This part is frame and guide of a small ball screw slide: four M5 socket screws on 100 x 30 mm hold it to a plate, and a carriage with 30 kg and 20.5 N m of tipping runs in it on two rows of 4 mm balls, centred 19 mm above the plate and 43.5 mm apart. From plate and mid-plane, the carriage reaches 21.5 mm to each side and down to 12 mm, its ball return hangs to 9 mm in the middle, a 0.6 mm wire runs 24.1 mm out beside each row, and a rubber lip on each side slides on the rail's top at 23 mm; end brackets take M3 screws 26 mm out at heights 5 and 17 mm and 3 mm dowels at 11 mm, and a sensor bar takes M2.5 screws 100 mm apart at 15 mm. The carriage is 82 mm long and travels 62 mm, screw heads take 6 mm at one end, loaded balls stay 15 mm from both ends, and 1,000 are needed a year.

The length is the sum 82 + 62 + 6 = 150 mm. Ball tracks need hard steel, so the rail is 100Cr6, milled all over from a drawn U section, which saves cutting the channel from solid.

The walls stand 44 mm apart, 0.5 mm clear of the carriage on each side. The floor lies 7.4 mm above the plate in the middle, 1.6 mm under the ball return, and rises to 11 mm at the walls. Counterbores 9.5 mm wide sink the M5 heads and leave 3.1 mm of steel under them.

Each track is a gothic arch of 2.16 mm radius, close to the ball, with a 0.9 mm slot at its bottom for the wire. The tracks are induction hardened, ground and lapped. Hardening stops 12 mm from each end, because the upper M3 holes leave only 0.6 mm of steel behind the slot there, and no loaded ball comes that far.

CAD program (CadQuery, mm):

```python
"""Rail."""

from math import radians, sqrt, tan
import cadquery as cq


def mirrored(points):
    """The points, and then their mirror images across the middle of the stage."""
    return [*points, *((-u, v) for u, v in reversed(points) if u)]


LEAD_IN = 0.3
PITCH = {2.5: 0.45, 3: 0.5, 4: 0.7, 5: 0.8, 10: 1}
RAIL_L, RAIL_W, RAIL_H = 150, 60, 23
CHANNEL_W, FLOOR_Z, LEDGE_Z = 44, 7.4, 11
FLOOR_W, FLOOR_R, LEDGE_W, LEDGE_STEP, LEDGE_R = 15, 8, 1.3, 0.6, 2
RELIEF = 0.5
BASE_RELIEFS = [(-25, -20), (-10, 10), (20, 25)]  # from x to x
SIDE_RELIEF, SIDE_BAND_TOP = (7, 12.5), 17.5
FOOT_CHAMFER, MOUTH_CHAMFER = 1.3, 0.8
SHOULDER_X, SHOULDER_Z, SHOULDER_R = 25.5, 19.5, 2
BOLT_YS = (25, 125)
BOLTS = mirrored([(15, y) for y in BOLT_YS])
BOLT_D, BOLT_SEAT_D, BOLT_SEAT_Z = 5.5, 9.5, 3.1  # for M5 socket screws
SENSOR_Z, SENSOR_TAP = 15, 5
FRAME_X, FRAME_ZS = 26, (5, 17)
FRAME_SCREWS = mirrored([(FRAME_X, z) for z in FRAME_ZS])
FRAME_TAP = 7
DOWELS = mirrored([(FRAME_X, sum(FRAME_ZS) / 2)])
DOWEL_IN_RAIL = 6
DOWEL_PRESS, DOWEL_DRILL, DOWEL_DRILLED = 2.98, 2.8, 7  # reamed in the rail
CONFORMITY = 0.54  # gothic arches: radius over ball diameter
BALL_PRELOAD = 0.0003  # at each 45 degree contact, about 2 N; it is set by choosing the balls from graded sizes
GUIDE_BALL = 4
TRACK_X, TRACK_Z = 21.75, 19
TRACK_MOUTH_D, TRACK_MOUTH_L = 5, 0.6  # leads the balls into the rail's tracks
WIRE_D = 0.6
WIRE_GAP = 0.05
WIRE_X, WIRE_PLAY = TRACK_X + (GUIDE_BALL + WIRE_D) / 2 + WIRE_GAP, 0.15  # in a slot along the bottom of the rail's track
UP = (0, 0, 1)
DOWN = (0, 0, -1)
AHEAD = (0, 1, 0)
BACK = (0, -1, 0)


def across(y):
    """The workplane across the stage at y: sketches on it are in x and z, and its normal points to -y."""
    return cq.Workplane("XZ", origin=(0, y, 0))


def at_y(y, points):
    return [(x, y, z) for x, z in points]


def at_z(z, points):
    return [(x, y, z) for x, y in points]


def sensor_holes(side):
    return [(side * RAIL_W / 2, y, SENSOR_Z) for y in BOLT_YS]


def pilot_depth(d, depth):
    """How deep the tap drill goes under a blind thread."""
    return depth + 3 * PITCH[d]


def holes(body, points, outward, d, depth, lead_in=0):
    """Holes into the face that looks outward."""
    inward = -cq.Vector(outward)
    for point in points:
        body = body.cut(cq.Solid.makeCylinder(d / 2, depth, cq.Vector(point), inward))
        if lead_in:
            body = body.cut(cq.Solid.makeCone(d / 2 + lead_in, d / 2, lead_in, cq.Vector(point), inward))
    return body


def tapped_holes(body, points, outward, d, depth, drilled=None, lead_in=LEAD_IN):
    body = holes(body, points, outward, d, depth, lead_in)
    return holes(body, points, outward, d - PITCH[d], drilled or pilot_depth(d, depth))


def tapers(body, points, outward, d, depth, angle):
    """Cones into the face that looks outward, d across at the face; the angle is that of one side."""
    inward = -cq.Vector(outward)
    for point in points:
        body = body.cut(cq.Solid.makeCone(d / 2, d / 2 - depth * tan(radians(angle)), depth, cq.Vector(point), inward))
    return body


def arch(ball):
    """Radius of the two arcs of a gothic groove, and how far their centres lie past the ball's, both ways."""
    radius = CONFORMITY * ball
    return radius, (radius - ball / 2 + BALL_PRELOAD) / sqrt(2)


def gothic_groove(ball, centre, way):
    """Ball groove along the rail whose bottom lies toward way * x."""
    radius, shift = arch(ball)
    x, z = centre[0] - way * shift, centre[1]
    half = sqrt(radius**2 - shift**2)
    return (
        across(RAIL_L)
        .moveTo(x - half, z)
        .threePointArc((x, z + radius - shift), (x + half, z))
        .threePointArc((x, z - radius + shift), (x - half, z))
        .close()
        .extrude(RAIL_L)
    )


TRACKS, WIRE_SLOT = mirrored([(TRACK_X, TRACK_Z)]), WIRE_D + 2 * WIRE_PLAY


def rail_profile():
    side, wall = RAIL_W / 2, CHANNEL_W / 2
    body = (
        across(RAIL_L)
        .polyline(mirrored([
            (side - FOOT_CHAMFER, 0), (side, FOOT_CHAMFER),
            (side, SIDE_RELIEF[0]), (side - RELIEF, SIDE_RELIEF[0] + RELIEF), (side - RELIEF, SIDE_RELIEF[1] - RELIEF), (side, SIDE_RELIEF[1]),
            (side, SIDE_BAND_TOP), (side - RELIEF, SIDE_BAND_TOP + RELIEF), (side - RELIEF, SHOULDER_Z), (SHOULDER_X, RAIL_H),
            (wall + MOUTH_CHAMFER, RAIL_H), (wall, RAIL_H - MOUTH_CHAMFER),
            (wall, LEDGE_Z), (wall - LEDGE_W, LEDGE_Z), (wall - LEDGE_W - LEDGE_STEP, LEDGE_Z - LEDGE_STEP), (FLOOR_W / 2, FLOOR_Z)]))
        .close()
        .extrude(RAIL_L)
    )
    body = (
        body.edges("|Y")
        .filter(lambda e: abs(e.Center().x) > SHOULDER_X - 0.1 and e.Center().z > SHOULDER_Z - 0.1)
        .fillet(SHOULDER_R)
    )
    for corner, radius in (((FLOOR_W / 2, FLOOR_Z), FLOOR_R), ((wall - LEDGE_W - LEDGE_STEP, LEDGE_Z - LEDGE_STEP), LEDGE_R)):
        edges = [
            body.edges(cq.selectors.NearestToPointSelector(point)).val()
            for point in at_y(RAIL_L / 2, mirrored([corner]))
        ]
        body = body.newObject(edges).fillet(radius)
    for left, right in BASE_RELIEFS:
        body = body.cut(
            across(RAIL_L)
            .polyline([(left, 0), (right, 0), (right - RELIEF, RELIEF), (left + RELIEF, RELIEF)])
            .close()
            .extrude(RAIL_L)
        )
    for way in (1, -1):
        body = body.cut(gothic_groove(GUIDE_BALL, (way * TRACK_X, TRACK_Z), way))
    return body.cut(
        across(RAIL_L).center(0, TRACK_Z).rect(2 * WIRE_X + WIRE_SLOT, WIRE_SLOT).extrude(RAIL_L)
    )


rail = rail_profile()
rail = holes(rail, at_z(0, BOLTS), DOWN, BOLT_D, LEDGE_Z, LEAD_IN)
rail = holes(rail, at_z(LEDGE_Z, BOLTS), UP, BOLT_SEAT_D, LEDGE_Z - BOLT_SEAT_Z)
for side in (1, -1):
    rail = tapped_holes(rail, sensor_holes(side), (side, 0, 0), 2.5, SENSOR_TAP)
for y, outward in ((0, BACK), (RAIL_L, AHEAD)):
    rail = tapped_holes(rail, at_y(y, FRAME_SCREWS), outward, 3, FRAME_TAP)
    rail = holes(rail, at_y(y, DOWELS), outward, DOWEL_PRESS, DOWEL_IN_RAIL, LEAD_IN)
    rail = holes(rail, at_y(y, DOWELS), outward, DOWEL_DRILL, DOWEL_DRILLED)
    rail = tapers(rail, at_y(y, TRACKS), outward, TRACK_MOUTH_D, TRACK_MOUTH_L, 45)

# Lead-in for the side lips
for y in (0, RAIL_L):
    rail = rail.cut(
        cq.Workplane("YZ")
        .polyline([(y - LEAD_IN, RAIL_H), (y, RAIL_H - LEAD_IN), (y + LEAD_IN, RAIL_H)])
        .close()
        .extrude(RAIL_W / 2, both=True)
    )

result = rail
```
